A robot's outer link has to be fixed to a reducer whose flange screws can't be reached once the link is on; this part joins the two. The upper face of the reducer's flange is the datum: the flange is 95 mm across and 8 mm thick, with twelve 3.4 mm holes on 84 mm that are open from below, and a round body 74 mm across rises from its middle. The link comes down from above with a 9 mm thick deck, bored to fit that body, and leaves a room 97 mm across beneath it; its screws can only be turned from above. The joint passes 54 N m at its peak and a tilting moment of 40 N m. 200 a year.

A plain ring takes screws from both sides. Twelve M3 screws come up through the reducer's flange on the bench, and six M4 screws later come down through the link's deck. The M4 threads are on an 85 mm circle, halfway between M3 threads, so about 11 mm separates neighbouring centres.

The ring is 95 mm across, like the flange, and 9 mm thick. An M4 x 16 screw then has 7 mm of thread in the aluminium, enough for class 12.9 screws. At 5.5 kN each and a friction of 0.15, six of them hold 6 x 5,500 x 0.15 x 0.0425 = 210 N m, against the peak of 54 N m.

The bore is 74.2 mm, which leaves 0.1 mm a side round the body. The M3 screws have 0.2 mm of play a side in the flange's holes, so the ring may touch the body, but it isn't a fit there and the link's own bore does the centring. It is milled from 6061 plate and anodised.

The model, in OpenSCAD:

```openscad
// Reducer mount.

$fn = 180;

MOUNT_T = 9;

// Reducer, size 20
flange = 95;
pcd = 84;
screw = 3;
body = 74;

// Mount screws
mount_screw = 4;
mount_pcd = 85;

TWELVE = [0:30:359];
eps = 0.01;

module ring(pcd, angles)
    for (a = angles)
        rotate([0, 0, a])
            translate([pcd / 2, 0, 0])
                children();

// Tapped hole through a wall of thickness t
module tap(d, t)
    translate([0, 0, -eps])
        cylinder(d = d, h = t + 2 * eps);

module mount(t = MOUNT_T)
    difference() {
        cylinder(d = flange, h = t);
        translate([0, 0, -eps])
            cylinder(d = body + 0.2, h = t + 2 * eps);
        ring(pcd, TWELVE) tap(screw, t);
        ring(mount_pcd, [15:60:359]) tap(mount_screw, t);
    }

mount();
```
